To lock a drone's folding fin, a person pushes a 5 mm pin through a 7 mm hole in the fuselage side and must hit, unseen, a 5.5 mm hole in a plywood panel farther in. This part bridges that space: taking the panel's outer face as zero, the inside of the fuselage skin is 38 mm away, and both holes lie on one axis square to the panel. It sees only the push of a hand and is handled a few times a day; 24 are needed each year.

The pin can leave the outer hole 1 mm off its axis and at a slant, so it needs a funnel and then a straight lead. I print both as one tube in PA12, because the load is only a stray push.

The tube is 35 mm long, which leaves about 3 mm to the skin, so the pin is caught before it can wander. Its mouth opens to 9.5 mm and narrows over 8 mm to a 5.5 mm bore, the same as the panel's hole, so there is no step for the tip to catch on. The remaining 27 mm straighten the pin.

A flange of 14 mm, 1.5 mm thick, is glued to the panel and gives about 130 mm² of bond. The tube's wall is 1 mm. The bore runs straight through, so the powder comes out at either end.

CAD program (CadQuery, mm):

```python
"""Fin pin guide."""

import cadquery as cq

FIN_PIN_HOLES = {"cheek": 5, "tang": 5, "case": 5.5, "deck": 7}
FIN_GUIDE_L, FIN_GUIDE_MOUTH = 35, 9.5  # leads the pin from the deck to the case


def spun(profile):
    """A body of revolution through (radius, length) corners."""
    return cq.Workplane("XZ").polyline(profile).close().revolve(360, (0, 0), (0, 1))


def make_fin_pin_guide():
    bore, mouth = FIN_PIN_HOLES["case"] / 2, FIN_GUIDE_MOUTH / 2
    return spun([
        (bore, 0),
        (7, 0),
        (7, 1.5),
        (bore + 1, 1.5),
        (bore + 1, FIN_GUIDE_L - 8),
        (mouth + 1, FIN_GUIDE_L),
        (mouth, FIN_GUIDE_L),
        (bore, FIN_GUIDE_L - 8),
    ])


result = make_fin_pin_guide()
```
